In an electric lift for a motion ride, this part joins the screw's bearing housing to the motor beside it. From the screw's axis, the motor's axis lies at 229 mm and must shift 3 mm each way to tension a belt; its flange is 180 mm, with a 114.3 mm pilot and four M12 screws on a 200 mm circle. On top stand a 178 mm barrel and inside it the housing, 159.9 mm outside with four M8 screws on a 128 mm circle, and a lock nut 70 mm wide that reaches 12 mm below the housing. Four spacers with 20 mm spigots carry everything from below at ±84 mm. M12 tie rods from the barrel's cap run down through the same four holes into the spacers, and clamp the barrel to this part. A 62 x 7 mm shaft seal fits underneath, an encoder head needs two M4 threads, and sheet guards screw to the long edges. Peak thrust is 50 kN. Thirty-six are made yearly.

Thrust enters through the housing and leaves at the four spacers, 119 mm from the axis, so the plate bends at its corners. Each takes 12.5 kN at 39 mm from the housing's edge. On a section about 137 mm wide and 25 mm thick that is some 34 MPa. The weakest section crosses the plate through the screw's axis, where the recess, pocket and holes leave a modulus of about 8,700 mm³. There the 25 kN of two spacers, 33 mm outside the centre of the housing's half rim, makes some 95 MPa if the housing lends no stiffness. The tie rods bend it the same way, by some 69 MPa for each 10 kN in every rod. At 20 kN a rod the sum is about 233 MPa, against a yield of 345 MPa; they must be tightened no further. S355 at 25 mm is stiff, and it leaves depth for the recesses.

The plate is 439 x 210 mm. A 160 mm recess, 4 mm deep, centres the housing. An 80 mm pocket gives the lock nut 5 mm all round, and below it the last 7 mm hold the seal. The motor's pilot hole and its four screw holes are slots with 6 mm of travel. M6 threads in the long edges take the guards.

The outline is laser cut. Recesses and slots are milled, and the spigot seats reamed, since they set the alignment with the parts below.

The model, in CadQuery:

```python
"""Motor plate."""

import cadquery as cq

SIDES = (-1, 1)
PLATE_SIZE = 210
PLATE_CORNER = 20
TIE_AT = 84
BELT_CENTRES = 229
SPIGOT_D = 20
MOTOR_PLATE_THICK = 25
MOTOR_PILOT = 114.3
MOTOR_PCD = 200
MOTOR_SLIDE = 6
BARREL_BORE = 160
HOUSING_RECESS = 4
HOUSING_PCD = 128
NUT_POCKET = 80
SEAL = (62, 7)
READ_HEAD_TURN = 135
READ_SCREWS = (55, 11)
GUARD_SCREWS = (-55, 0, 60, 300)
CLEARANCE = {3: 3.4, 4: 4.5, 6: 6.6, 8: 9, 10: 11, 12: 13.5, 16: 17.5}

GUARD_HOLES = [(x, MOTOR_PLATE_THICK / 2) for x in GUARD_SCREWS]
GUARD_THREAD = 16
READ_HOLES, READ_THREAD = [(READ_SCREWS[0], s * READ_SCREWS[1]) for s in SIDES], 8

plate = (
    cq.Workplane("XY")
    .box(BELT_CENTRES + PLATE_SIZE, PLATE_SIZE, MOTOR_PLATE_THICK, centered=(True, True, False))
    .translate((BELT_CENTRES / 2, 0, 0))
    .edges("|Z")
    .fillet(PLATE_CORNER)
)

plate = (
    plate.faces(">Z")
    .workplane(origin=(0, 0, MOTOR_PLATE_THICK))
    .cboreHole(SEAL[0], NUT_POCKET, MOTOR_PLATE_THICK - SEAL[1])
    .rarray(2 * TIE_AT, 2 * TIE_AT, 2, 2)
    .hole(SPIGOT_D)
    .polarArray(HOUSING_PCD / 2, 0, 360, 4)
    .hole(CLEARANCE[8])
    .moveTo(0, 0)
    .circle(BARREL_BORE / 2)
    .cutBlind(-HOUSING_RECESS)
    .pushPoints([(BELT_CENTRES, 0)])
    .slot2D(MOTOR_SLIDE + MOTOR_PILOT + 0.7, MOTOR_PILOT + 0.7)
    .cutThruAll()
    .center(BELT_CENTRES, 0)
    .polarArray(MOTOR_PCD / 2, 45, 360, 4, rotate=False)
    .slot2D(MOTOR_SLIDE + CLEARANCE[12], CLEARANCE[12])
    .cutThruAll()
)

read_holes = (
    cq.Workplane("XY")
    .transformed(rotate=(0, 0, READ_HEAD_TURN))
    .pushPoints(READ_HOLES)
    .circle(4 / 2)
    .extrude(READ_THREAD + 2)
)
plate = plate.cut(read_holes)

for s in SIDES:
    guard_holes = (
        cq.Workplane("XZ", origin=(0, s * PLATE_SIZE / 2, 0))
        .pushPoints(GUARD_HOLES)
        .circle(6 / 2)
        .extrude(s * (GUARD_THREAD + 3))
    )
    plate = plate.cut(guard_holes)

result = plate
```
